Fertiliser and seed drop from a drone's tank onto this part, which throws them out. It turns clockwise at 1,000 rpm on an 8 mm vertical shaft. The shaft has a flat, 3.2 mm from the axis, that runs up 14.8 mm from its lower end; above that it is round again. An M3 screw with a 12 mm washer goes into the shaft's end and must hold the part without end play. Granules fall in a band from 14 to 38 mm from the axis. The rim should reach at least 8 m/s. Fixed posts stand 87 mm from the axis, and the housing's floor is 8 mm above the top of the flat. The drive gives 0.12 N m, and 0.3 N m if the part jams. Granules are abrasive, and some take up water. Operators replace it when worn. 300 a year.

For 8 m/s at 1,000 rpm the radius must be at least 77 mm. I take 84 mm, which gives 8.8 m/s and stays 3 mm inside the posts. PA6 wears well against granules and doesn't rust, and moulding makes disc, vanes and hub in one piece.

The disc is 2.5 mm thick. Four radial vanes, 12 mm high, start at the hub, so they catch everything that lands between 14 and 38 mm. They thin from 2.2 to 1.6 mm upward for release.

The hub is 14 mm across and 15 mm tall with the disc, 0.2 mm more than the flat. Its D-shaped bore carries the torque. At the top it meets the step where the shaft becomes round again, and the screw's washer pulls it up against this step, since the shaft ends just inside the bore.

The model, in CadQuery:

```python
"""Spreader disc, upright on the shaft's axis. z = 0 is the ground under the drone; the shaft's lower end is at z = 47.2 and the top of its flat at z = 62."""

import math

import cadquery as cq

SKIN = 2.5
DISC_R, DISC_Z, VANES = 84, 47, 4
DISC_FLAT = 3.2
DISC_HUB_TOP = 62

top = DISC_Z + SKIN

# disc and hub
body = (
    cq.Workplane("XZ")
    .polyline([
        (0, DISC_Z),
        (DISC_R, DISC_Z),
        (DISC_R - 0.1, top),
        (7, top),
        (6.75, DISC_HUB_TOP),
        (0, DISC_HUB_TOP),
    ])
    .close()
    .revolve(360, (0, 0, 0), (0, 1, 0))
)

# vanes, thinner and shorter towards the top
vane = (
    cq.Workplane("XY", origin=(0, 0, top))
    .moveTo((5 + DISC_R - 1) / 2, 0)
    .rect(DISC_R - 1 - 5, 2 * 1.1)
    .workplane(offset=DISC_HUB_TOP - 0.5 - top)
    .moveTo((5 + DISC_R - 4) / 2, 0)
    .rect(DISC_R - 4 - 5, 2 * 0.8)
    .loft(ruled=True)
)
for k in range(VANES):
    body = body.union(vane.rotate((0, 0, 0), (0, 0, 1), 8 + 360 * k / VANES))

# D-shaped bore, widening upwards by 0.5 degrees a side
depth = DISC_HUB_TOP - DISC_Z
grow = depth * math.tan(math.radians(0.5))
r0, flat0 = 4.05, DISC_FLAT + 0.05
r1, flat1 = r0 + grow, flat0 + grow
y0 = math.sqrt(r0**2 - flat0**2)
y1 = math.sqrt(r1**2 - flat1**2)
bore = (
    cq.Workplane("XY", origin=(0, 0, DISC_Z))
    .moveTo(flat0, y0)
    .threePointArc((-r0, 0), (flat0, -y0))
    .close()
    .workplane(offset=depth)
    .moveTo(flat1, y1)
    .threePointArc((-r1, 0), (flat1, -y1))
    .close()
    .loft(ruled=True)
)

result = body.cut(bore)
```
